- Links an endoscope's sliding lens carrier to the helical groove that moves it.
- Datum: eyepiece axis; all positions are radii.
- Carrier: brass, threaded M1.6 × 0.35 from 2.0 to 4.3, with a flat seat Ø2.5 at 4.3. Inside 2.0 is the light path.
- Housing: straight slot, 2.34 wide, between 4.5 and 6.47. It guides the piece along the axis.
- Cam sleeve: helical groove 2.5 wide, crest at 6.8, root at 7.8, lead 9 mm.
- A spring presses the piece on one flank of the groove with up to 3.6 N along the axis, so there must be no looseness at the seat.
- Fitted from outside through the slot, the only way in.
- Greased; steam at 134 °C. 400 a year.

The part is a small cantilever: fixed at radius 4.3, pushed near its tip. It is turned in one piece from stainless 303, which machines well at this size and slides on the groove's greased nickel plating.

The pin is Ø2.3, so it has 0.04 mm play in the slot. It reaches radius 7.6, which gives 0.8 mm of hold in the groove and 0.2 mm clearance to its root.

Its underside is a shoulder that screws down on the carrier's seat. A relief, Ø1.1 and 0.9 mm long, lets it land squarely, clear of the thread's run-out. That neck is the weakest section: 3.6 N × 4.2 mm / 0.131 mm³ = 115 MPa, well below yield even without the shoulder's help.

The shank is 2.3 mm long and ends level with the light path. A slot 1 mm wide and 0.4 mm deep in the tip takes the driver.

CAD program (CadQuery, mm):

```python
"""Follower screw. Z runs outward from the shoulder, which sits at radius 4.3."""

import cadquery as cq

GAP = 0.1
DRIVER_W = 1
SCREW_M = 1.6
PIN_D = 2.3
PIN_SEAT = 4.3
PIN_TIP = 7.6
PIN_SHANK = 2.3
PIN_CORE, PIN_RELIEF, PIN_SLOT = 1.1, 0.9, 0.4

head_h = PIN_TIP - PIN_SEAT

# Half section: chamfered shank, thread relief under the head, chamfered head
screw = (
    cq.Workplane("XZ")
    .polyline(
        [
            (0, -PIN_SHANK),
            (PIN_CORE / 2, -PIN_SHANK),
            (SCREW_M / 2, -PIN_SHANK + (SCREW_M - PIN_CORE) / 2),
            (SCREW_M / 2, -PIN_RELIEF),
            (PIN_CORE / 2, -PIN_RELIEF),
            (PIN_CORE / 2, 0),
            (PIN_D / 2, 0),
            (PIN_D / 2, head_h - GAP),
            (PIN_D / 2 - GAP, head_h),
            (0, head_h),
        ]
    )
    .close()
    .revolve(360, (0, 0, 0), (0, 1, 0))
)

# Driver slot
slot = cq.Workplane("XY", origin=(0, 0, head_h)).box(DRIVER_W, 2 * PIN_D, 2 * PIN_SLOT)

result = screw.cut(slot)
```
